The battery of a pool robot sits in an ABS case that is open at the bottom. This piece closes the case for good and fixes it in the hull. Datum: the middle of the case, at the hull's underside.
- Case: 78 × 158 mm outside, walls 2.5 mm, to be joined watertight. A bay for the lead, 28 mm wide, extends it to x −66, between y −70 and −42.
- Hull: an opening of 80 × 160 mm, which also runs round the lead bay with 1 mm of room, and bosses for 3.5 mm screws at x ±29, y ±93.
- It may stand 4 mm below the hull, without screw heads.
- Water pressure 30 kPa. A 1.25 kg pack rests on it, with bumps of 5 g. In the carton, foam supports it from below.
- Chlorinated water; 20,000 a year.

The case is ABS, so the cover is ABS as well and can be welded to it. It is a flat moulding, 87 × 170 × 2.5 mm, which laps the hull's opening by 3.5 mm at the sides and 5 mm at the ends. A lobe reaches 4 mm beyond the lead bay and closes that too.

At 30 kPa the span of 73 mm between the case walls sees about 0.5 × 0.03 × (73 / 2.5)² = 13 MPa, well under the strength of ABS.

A tongue 1.5 mm high fits inside the case with 0.15 mm a side and locates it for welding. Four ears, 12 mm wide, carry the screws outside the sealed joint, so no screw hole can leak into the battery. They carry the pack, the case and the cover, about 1.41 kg in all, so a 5 g bump puts 17 N on each ear. They are too thin for a carton drop, which is why the foam support matters.

The model, in build123d:

```python
"""Belly cover."""

import math
from build123d import *

WALL = 2.5
DRAFT = 1
FINE_DRAFT = 0.6  # ribs, bosses and bores
CLEAR = {"large": 4.6, "medium": 3.9, "small": 3.3}
BATTERY_X = 96
BATTERY_CASE = (78, 158)
BELLY_COVER, BELLY_EARS = (87, 170), [(x, y) for x in (-29, 29) for y in (-93, 93)]
LEAD_BAY = 28
LEAD_BAY_AT = (44, -56)


def tan(angle):
    return math.tan(math.radians(angle))


def rounded(x0, x1, y0, y1, r, z):
    corners = Wire.make_polygon([(x0, y0, z), (x1, y0, z), (x1, y1, z), (x0, y1, z)])
    return corners.fillet_2d(r, corners.vertices()) if r else corners


def pad(x0, x1, y0, y1, r, z0, z1, draft=DRAFT):
    """A rounded block, as given at z0, that narrows by its draft toward z1."""
    s = abs(z1 - z0) * tan(draft)
    return Solid.make_loft([rounded(x0, x1, y0, y1, r, z0), rounded(x0 + s, x1 - s, y0 + s, y1 - s, r and r - s, z1)], ruled=True)


def lead_bay(inset, foot, top, draft=FINE_DRAFT):
    """The bay for the lead, in the battery case's own place."""
    x, y, half = LEAD_BAY_AT[0] - BATTERY_X, LEAD_BAY_AT[1], LEAD_BAY / 2 - inset
    return pad(x - half, x + LEAD_BAY, y - half, y + half, 5 - inset, foot, top, draft)


with BuildPart() as cover:
    with BuildSketch():
        RectangleRounded(*BELLY_COVER, 7)
        with Locations(*[(x, y - math.copysign(5, y)) for x, y in BELLY_EARS]):
            SlotOverall(22, 12, rotation=90)
    extrude(amount=-WALL)
    add(lead_bay(-4, 0, -WALL, 0))
    with BuildSketch():  # tongue that locates the case for welding
        RectangleRounded(BATTERY_CASE[0] - 2 * WALL - 0.3, BATTERY_CASE[1] - 2 * WALL - 0.3, 2.3)
        RectangleRounded(BATTERY_CASE[0] - 2 * WALL - 3.3, BATTERY_CASE[1] - 2 * WALL - 3.3, 1, mode=Mode.SUBTRACT)
    extrude(amount=1.5)
    with Locations(*BELLY_EARS):
        Hole(CLEAR["medium"] / 2)

result = cover.part
```
